- Carries 5 A from a transformer's winding to two wire clamps, one towards each end.
- Datum: centre of the face on which the wires are clamped.
- Clamp screws: M4, 9.8 mm each way from the centre, reaching 4.75 mm below the face; 1.2 N m.
- Plastic case: side grooves 12.5 mm across, from 0.25 above the face to 2.25 mm below it, ending 13.25 mm each way and narrowing there to 12.2 x 2.2 mm. Between and beyond them runs a channel 10.2 mm wide, narrowing to 9.9, to 15.5 mm each way. Its floor is 5.5 mm down.
- Winding wire: 1.25 mm copper, arriving from below at the centre.
- A sealing wire passes 7.9 mm to one side of the centre, over the middle 4 mm; keep 3 mm away.
- 120,000 a year.

Five amperes need little metal; the threads set the thickness. A 2 mm sheet holds fewer than three turns of M4. Drawing a collar 1.8 mm down round each hole gives 3.8 mm, more than five turns, without thicker stock. The collars stay at least 1.5 mm above the channel's floor. Brass C260 draws and taps well and takes solder, and one progressive die makes the whole piece.

Four wings, 12 mm across, sit in the case's grooves and take the screws' torque and pull. They end 13 mm from the centre. The ends run on to 14.8 mm at 9.2 mm wide, so the wire is supported under the full length of each clamp.

The waist is also 9.2 mm wide, over the middle 10 mm. It keeps the brass 3.3 mm from the sealing wire; at the wings' width only 1.9 mm would be left. A 1.6 mm hole in the centre takes the winding's wire, which is bent over and soldered.

CAD program (OpenSCAD, mm):

```openscad
// Terminal plate.

$fn = 96;

PLATE_W = 9.2;
PLATE_L = 29.6;
PLATE_R = 0.7;
PLATE_T = 2;
WING_W = 12;
WING_L = 26;
WAIST_L = 10;
COLLAR_H = 1.8;
SOLDER_HOLE = 1.6;
SCREW_Y = 9.8;
SCREW_D = 4;
eps = 0.01;

function reversed(points) = [for (i = [len(points) - 1 : -1 : 0]) points[i]];

// An outline from its right half.
function both_sides(half) = concat(half, [for (p = reversed(half)) [-p[0], p[1]]]);

// Four wings; the waist keeps the metal away from the sealing wire.
module plate_outline() {
    quarter = [
        [PLATE_W / 2, WAIST_L / 2],
        [WING_W / 2, WAIST_L / 2],
        [WING_W / 2, WING_L / 2],
        [PLATE_W / 2, WING_L / 2],
        [PLATE_W / 2, PLATE_L / 2]
    ];
    polygon(both_sides(concat([for (p = reversed(quarter)) [p[0], -p[1]]], quarter)));
}

// Outer corners are rounded first, then inner ones.
module blank() {
    offset(r = -PLATE_R) offset(delta = PLATE_R)
        offset(r = PLATE_R) offset(delta = -PLATE_R)
            plate_outline();
}

module plate() {
    difference() {
        union() {
            translate([0, 0, -PLATE_T])
                linear_extrude(PLATE_T)
                    blank();

            // drawn collars, tapped M4
            for (y = [-SCREW_Y, SCREW_Y])
                translate([0, y, -PLATE_T - COLLAR_H])
                    cylinder(d = SCREW_D + PLATE_T, h = COLLAR_H + PLATE_T / 2);
        }

        // the secondary's wire is put through, bent over and soldered
        translate([0, 0, -PLATE_T - eps])
            cylinder(d = SOLDER_HOLE, h = PLATE_T + 2 * eps);

        for (y = [-SCREW_Y, SCREW_Y])
            translate([0, y, -PLATE_T - COLLAR_H - eps])
                cylinder(d = SCREW_D, h = PLATE_T + COLLAR_H + 2 * eps);
    }
}

plate();
```
